- Outer half of a toy robot's left forearm, which carries a play saw that spins by hand.
- Datum: elbow axis, forearm level; positions are (ahead, up), depths from the seam, in mm.
- Elbow: a fork takes a tongue 6 thick, half of it on this piece, on a 5.0 pin. A rubber ring, 8 across, presses this side. The fork's flat roof, 4.55 from the axis, must stop the arm at straight and at 90°.
- Saw: 43.4 across, 3.0 thick, centred on the seam at (37, −10.8), with a 4.8 hole.
- Inner half: same seam outline, from 4.5 behind the elbow to a drum of radius 14 round the saw's axis, 24.8 down and about 5 up. Screws of 2.3 × 8 enter at (2.6, −15.8), seated at 2.6, and at the saw's axis, seated at 4.6.
- 20 N sideways at the saw's axis; twist 0.45 N m; drops.
- 100,000 a year.

The saw needs an axle, and the halves need a screw near the front. One boss does both: 4.6 mm across, it passes through the disc's 4.8 mm hole and 3 mm into the inner half, and the front screw bites in it.

A slot 1.8 mm deep clears the 1.5 mm half-thickness of the disc. Round the boss a 7.2 mm shoulder comes within 0.15 mm of the saw and keeps it in the middle of the slot. Alone it would let the saw tilt by 2.4°, 0.9 mm at the tips; the slot's edge on the drum, 14 mm out, stops it sooner, at about 0.5 mm. The slot's radius is 22.3 mm, 0.6 mm beyond the tips.

At the elbow this half is a 3 mm leaf with a 5.2 mm eye, and its two straight edges, 4.5 mm from the axis, meet the fork's roof: the top one at 90°, the rear one at straight. The side load is about 770 N mm. On two separate leaves some 14 mm high that is about 18 MPa, which ABS carries.

The shell's sides and its bare face behind the drum are 1.8 mm thick. With a flat core behind the raised plates, the face would be up to 2.9 mm thick at the lower plate and 3.9 mm at the upper one. With another behind the drum, 1.9 mm under its dish, the drum's face would be 2.5 mm thick and the raised ring on it 3.5 mm, and a front screw's hole 8.6 mm deep would leave the stud within the ring solid for 4.6 mm. ABS sinks at all of these, and 3.9 mm takes over four times as long to cool. So the core follows both plates at 1.8 mm, 1.1 and 2.1 mm higher than behind the bare face, and the drum's face and dish likewise. The ring is only 1.9 mm wide at its top, so the core has a narrow ridge behind it, which leaves 1.8 mm over the ridge and about 1.5 mm beside it. The front screw's hole is 11.4 mm deep and runs into the stud, the rear one is 8.9 mm deep, and 1.8 mm stays over each. Drum ribs, plates, louvres and rivets all face outward and draw with the cavity.

The part in CadQuery (millimetres):

```python
"""Saw arm outer."""

import math
import cadquery as cq

WALL, DRAFT, BOSS_DRAFT = 1.8, 1, 0.6
PILOT_D, BOSS_D, WELL_TUBE_D = 1.9, 4.6, 7.2
SPIGOT = 1  # boss beyond the parting
LEAD_IN = 0.3
PLAY = 0.2
LINE_W, LINE_DEEP = 0.4, 0.25  # panel lines
TONGUE_T = 6
TONGUE_R = 4.5
ELBOW_BOSS_D = 5
TONGUE_ROOT = [(10, TONGUE_R), (14, -2), (8, -12), (-TONGUE_R, -9)]
SAW_AT, DRUM_R, DRUM_HIGH, DRUM_RIBS = (37, -10.8), 14, 10.6, range(-70, 91, 20)
SAW_ARM = [(-4.5, -24.8, 8.9), (37, -24.8), (37, 2.4), (20, 6, 24), (9.4, 1.6, 8), (5.4, -6.8), (-4.5, -6.8, 8.9)]
SAW_ARM_HIGH, SAW_HUB_D, SAW_DISH_D = 9.6, 16, 10.6
SAW_COVER = [(6.6, -6.6), (12.6, -7.2), (16, -10.4), (26.6, -11.6), (26.4, -4, 9), (31.4, 0.4), (19, 4.6, 14), (9.6, 0, 6)]
SAW_PLATE = [(-3.6, -23.8, 7.8), (37, -23.8), (37, -17), (28.6, -12.4), (15.4, -11.8), (12, -8.6), (-3.6, -7.8, 7.8)]
SAW_PLATE_LINE = [(10, -15.6), (16.6, -15.8), (19.2, -18.4), (33.4, -19), (34.6, -20.2)]
SAW_LOUVRES, SAW_RIVETS, SAW_ARM_SCREW = (20, 23.1, 26.2), [(7.6, -14), (12, -18), (14.8, -17.8), (13.8, -21.4), (34.6, -21.4)], (2.6, -15.8)
SAW_R = 21
SAW_T = 3
SIDE, FRONT = "YZ", "XZ"  # SIDE is the seam, and depths run toward +x; FRONT mirrors the finished piece, so that ahead is -y
Z = cq.Vector(0, 0, 1)


def tan(degrees):
    return math.tan(math.radians(degrees))


def polar(r, degrees, centre=(0, 0)):
    return centre[0] + r * math.cos(math.radians(degrees)), centre[1] + r * math.sin(math.radians(degrees))


def corners(outline):
    """Each corner, anticlockwise, with its radius and the directions in and out."""
    if sum(p[0] * q[1] - p[1] * q[0] for p, q in zip(outline, [*outline[1:], outline[0]])) < 0:
        outline = outline[::-1]
    at = [cq.Vector(*p[:2]) for p in outline]
    return [(p, (*outline[k], 0)[2], (p - at[k - 1]).normalized(), (at[(k + 1) % len(at)] - p).normalized()) for k, p in enumerate(at)]


def inset(outline, by):
    out = []
    for p, r, a, b in corners(outline):
        p = p + Z.cross(a + b) * (by / (1 + a.dot(b)))
        out.append((p.x, p.y, r and max(r - math.copysign(1, a.cross(b).z) * by, 0.25)))
    return out


def figure(workplane, outline):
    """The outline drawn on a workplane, its corners rounded as far as its sides leave room."""
    bends, runs = corners(outline), []
    cuts = [r * math.tan(a.getAngle(b) / 2) for _, r, a, b in bends]
    room = [0.98 * (bends[k][0] - bends[k - 1][0]).Length / max(cuts[k] + cuts[k - 1], 1e-9) for k in range(len(bends))]
    for k, (p, r, a, b) in enumerate(bends):
        half, fits = a.getAngle(b) / 2, min(1, room[k], room[(k + 1) % len(bends)])
        r, cut = r * fits, cuts[k] * fits
        runs.append((p - a * cut, p + (b - a).normalized() * (r / math.cos(half) - r), p + b * cut) if r else (p,))
    drawn = workplane.moveTo(runs[0][0].x, runs[0][0].y)
    for k, run in enumerate(runs):
        if k:
            drawn = drawn.lineTo(run[0].x, run[0].y)
        if len(run) == 3:
            drawn = drawn.threePointArc(run[1], run[2])
    return drawn.close()


def pad(outline, top, base=0, taper=DRAFT, edge=0, wall=0):
    """A drafted pad from base to top, its edge chamfered. With wall: the room inside it, open at the base."""

    def level(h, more=0):
        return figure(cq.Workplane(SIDE).workplane(offset=h), inset(outline, wall + (h - base) * tan(taper) + more)).val()

    top, edge = top - wall, max(edge - 0.6 * wall, 0)
    levels = [level(base - bool(wall)), *([level(top - edge), level(top, edge)] if edge else [level(top)])]
    return cq.Workplane(SIDE).add(levels).toPending().loft(ruled=True)


def prism(outline, start, end):
    return figure(cq.Workplane(SIDE).workplane(offset=start), outline).extrude(end - start)


def turned(profile, at=(0, 0)):
    """A profile (radius, height) revolved about a normal of the seam."""
    plane = cq.Plane(origin=(0, *at), xDir=(0, 1, 0), normal=(0, 0, -1))
    return figure(cq.Workplane(plane), profile).revolve(360, (0, 0), (0, 1))


def post(at, d, start, end, taper=0):
    """A round pin, d across at start, that narrows toward end by the taper."""
    return turned([(0, start), (d / 2, start), (d / 2 - abs(end - start) * tan(taper), end), (0, end)], at)


def peg(at, d, start, end, taper=DRAFT):
    """A pin that finds its hole: drafted, with a lead-in at its end."""
    r = d / 2 - abs(end - start) * tan(taper)
    return turned([(0, start), (d / 2, start), (r, end - math.copysign(LEAD_IN, end - start)), (r - LEAD_IN, end), (0, end)], at)


def dome(at, d, start, top):
    """A rivet head or stud."""
    return turned([(0, start), (d / 2, start), (d / 2 - 0.1, top, min(0.4 * d, 0.9 * (top - start))), (0, top)], at)


def stroke(a, b, width, ends=0.45):
    """The outline of a rib or groove from a to b, with rounded ends."""
    a, b = cq.Vector(*a), cq.Vector(*b)
    way = (b - a).normalized() * (width / 2)
    across = Z.cross(way)
    return [(p.x, p.y, ends * width) for p in (a - way - across, b + way - across, b + way + across, a - way + across)]


def pilot(at, mouth, floor):
    """The cored hole in which a screw cuts its thread."""
    return post(at, PILOT_D, mouth, floor, BOSS_DRAFT)


# Half of the left forearm, pointing to +y
gap, face, plate = SAW_T / 2 + 0.3, SAW_ARM_HIGH, DRUM_HIGH + 0.1

# The shape of the cavity
tongue = prism([(-TONGUE_R, TONGUE_R, TONGUE_R), *TONGUE_ROOT], 0, TONGUE_T / 2)
drum = turned([(0, 0), (DRUM_R, 0), (DRUM_R - 0.4, DRUM_HIGH, 1.2), (0, DRUM_HIGH)], SAW_AT)
outside = pad(SAW_ARM, face, taper=2, edge=1.4).union(tongue).union(drum)
for a in DRUM_RIBS:
    outside = outside.union(pad(stroke(polar(DRUM_R - 1, a, SAW_AT), polar(DRUM_R + 0.1, a, SAW_AT), 1, 0), DRUM_HIGH - 1.4, 0, 1.5))
outside = outside.union(pad(SAW_COVER, plate + 1, face - 2, 8, 0.5)).union(pad(SAW_PLATE, plate, face - 2, 5))

panel_line = cq.Workplane(SIDE)
for a, b in zip(SAW_PLATE_LINE, SAW_PLATE_LINE[1:]):
    panel_line = panel_line.union(prism(stroke(a, b, LINE_W), plate - LINE_DEEP, plate + 1))
outside = (
    outside.cut(panel_line)
    .union(post(SAW_AT, SAW_HUB_D, face, DRUM_HIGH + 1, 20))
    .cut(post(SAW_AT, SAW_DISH_D - 1.4, DRUM_HIGH - 0.6, DRUM_HIGH + 2, -25))
)
for u in SAW_LOUVRES:
    outside = outside.union(pad(stroke((u, -13.6), (u + 1.6, -16.6), 1.2), plate + 0.5, plate - 0.2, 20))
for at in SAW_RIVETS:
    outside = outside.union(dome(at, 1.7, face, plate + 0.7))
outside = (
    outside.union(dome(SAW_AT, 5, DRUM_HIGH - 1, DRUM_HIGH + 2.6))
    .union(peg(SAW_ARM_SCREW, BOSS_D, 0.5, -SPIGOT))
    .union(peg(SAW_AT, BOSS_D, 0.5, -SPIGOT - 2))
)

# The shape of the core
behind_face, behind_ring, behind_dish = (DRUM_HIGH + proud - WALL for proud in (0, 1, -0.6))
drum_room = turned([(0, -1), (DRUM_R - WALL, -1), (DRUM_R - 0.4 - WALL, behind_face, 1.2), (6.8, behind_face), (6.4, behind_ring, 0.15), (6.1, behind_ring, 0.15),
                    (5.6, behind_dish), (0, behind_dish)], SAW_AT)  # a narrow ridge of the core reaches into the ring
inside = (
    pad(SAW_ARM, face, taper=2, edge=1.4, wall=WALL)
    .union(drum_room)
    .union(pad(SAW_COVER, plate + 1, face - 2, 8, 0.5, WALL))  # the core follows the plates
    .union(pad(SAW_PLATE, plate, face - 2, 5, wall=WALL))
    .union(post(SAW_AT, 2 * SAW_R + 2.6, -1, gap))  # the saw's slot
    .cut(post(SAW_ARM_SCREW, BOSS_D, -2, 40, -BOSS_DRAFT))
    .cut(post(SAW_AT, BOSS_D, -2, 40, -BOSS_DRAFT))
    .cut(post(SAW_AT, WELL_TUBE_D, gap - 0.15, 15, -BOSS_DRAFT))
    .union(pilot(SAW_ARM_SCREW, -1.5, plate - WALL))
    .union(post((0, 0), ELBOW_BOSS_D + PLAY, -1, TONGUE_T / 2 + 0.3))
    .union(pilot(SAW_AT, -4, DRUM_HIGH + 2.6 - WALL))  # it runs on into the stud
)

result = outside.cut(inside).mirror(FRONT)
```
